- The pad under the root of a little finger: it clamps a rubber spine to the link below and gives the finger a seat.
- Datum: the spine's outer face, at the pad's front end.
- Spine: 9 wide, 2.3 thick, lying along the pad. It bends about a line 0.6 ahead of the datum, and must be free to do so from 4.2 behind the datum on; it is bonded to the pad only behind that. The next pad starts 1.2 ahead.
- Link: a 3.2 spigot 6.0 behind the datum, its top level with the spine's inner face, takes a 1.6 x 5 screw. The screw's flange is 4.2 across and its head 0.75 high. The link's foot, from 4.2 to 10.5 behind the datum, stands 0.25 into the spine's outer face, and so squeezes the spine once the screw has drawn the pad onto the spigot.
- Behind, the link leaves room for 11.25.
- Finger: a round of 13 mm radius, its lowest line 4.0 above the datum. Nothing may stand out into it.
- Load: it keeps the spine clamped under a 20 N pull.
- Bare, sweating skin.
- 100 a year.

Only 4.0 mm lies between the spine's outer face and the finger, and 2.3 of that is spine. So the pad is a thin saddle with 1.7 of nylon over the spine, printed in PA12, whose tumbled surface suits skin.

The screw decides the middle. Its seat lies 3.2 above the datum in a 4.6 counterbore. That leaves 0.9 of nylon to clamp, and puts the head's top at 3.95, just under the finger. The hole is 1.8, for clearance.

The length is 11, which leaves 0.25 to the link. The spine's channel is 9.3 wide; beside it two low lips, about 0.5 high, keep the pad from turning on its single screw. The sides rise round the finger to 7.1 above the datum. Their upper corners are rounded by 3.5 and the outer edges by 0.5, to spare the skin as the finger bends.

The part in CadQuery (millimetres):

```python
"""Little base pad."""

import cadquery as cq

CLEAR_D = 1.8
FLANGE_D = 4.2
FOOT_SCREW = -6
PAD_SEAT = 3.2
SPINE_W = 9
SPINE_THICK = 2.3
SPINE_PLAY = 0.15
PAD_R = 11.6
PAD_CROWN = 0.8
PAD_RIM = 7.1
PAD_CORNER = 3.5
PAD_EDGE = 0.5
PAD_HOLLOW_R, PAD_HOLLOW = 13, 4
LITTLE = 11


def peg(z, d, y0, y1):
    """A cylinder on a strip's middle line, toward the skin."""
    return cq.Workplane("XZ", origin=(0, y0, z)).circle(d / 2).extrude(y0 - y1)


def pad_side(z0, z1):
    """A pad seen from the side, with its round corners."""
    y0 = -2 * PAD_CORNER
    return (
        cq.Workplane("XY", origin=(0, (y0 + PAD_RIM) / 2, (z0 + z1) / 2))
        .box(2 * (PAD_R + 1), PAD_RIM - y0, z1 - z0)
        .edges("|X")
        .fillet(PAD_CORNER)
    )


def pad_piece(z0, z1):
    edge = SPINE_W / 2 + SPINE_PLAY
    length = z1 - z0 + 2
    hollow = (
        cq.Workplane("XY", origin=(0, PAD_HOLLOW + PAD_HOLLOW_R, z0 - 1))
        .circle(PAD_HOLLOW_R)
        .extrude(length)
    )
    spine = cq.Workplane("XY", origin=(0, 0, z0 - 1)).box(
        2 * edge, SPINE_THICK, length, centered=(True, False, False)
    )
    return (
        cq.Workplane("XY", origin=(0, PAD_CROWN + PAD_R, z0 - 1))
        .circle(PAD_R)
        .extrude(length)
        .cut(hollow)
        .intersect(pad_side(z0, z1))
        .edges()
        .filter(lambda e: not (e.geomType() == "LINE" and e.Length() < 5))
        .fillet(PAD_EDGE)
        .cut(spine)
    )


result = (
    pad_piece(-LITTLE, 0)
    .cut(peg(FOOT_SCREW, FLANGE_D + 0.4, PAD_SEAT, PAD_RIM))
    .cut(peg(FOOT_SCREW, CLEAR_D, 0, PAD_SEAT))
)
```
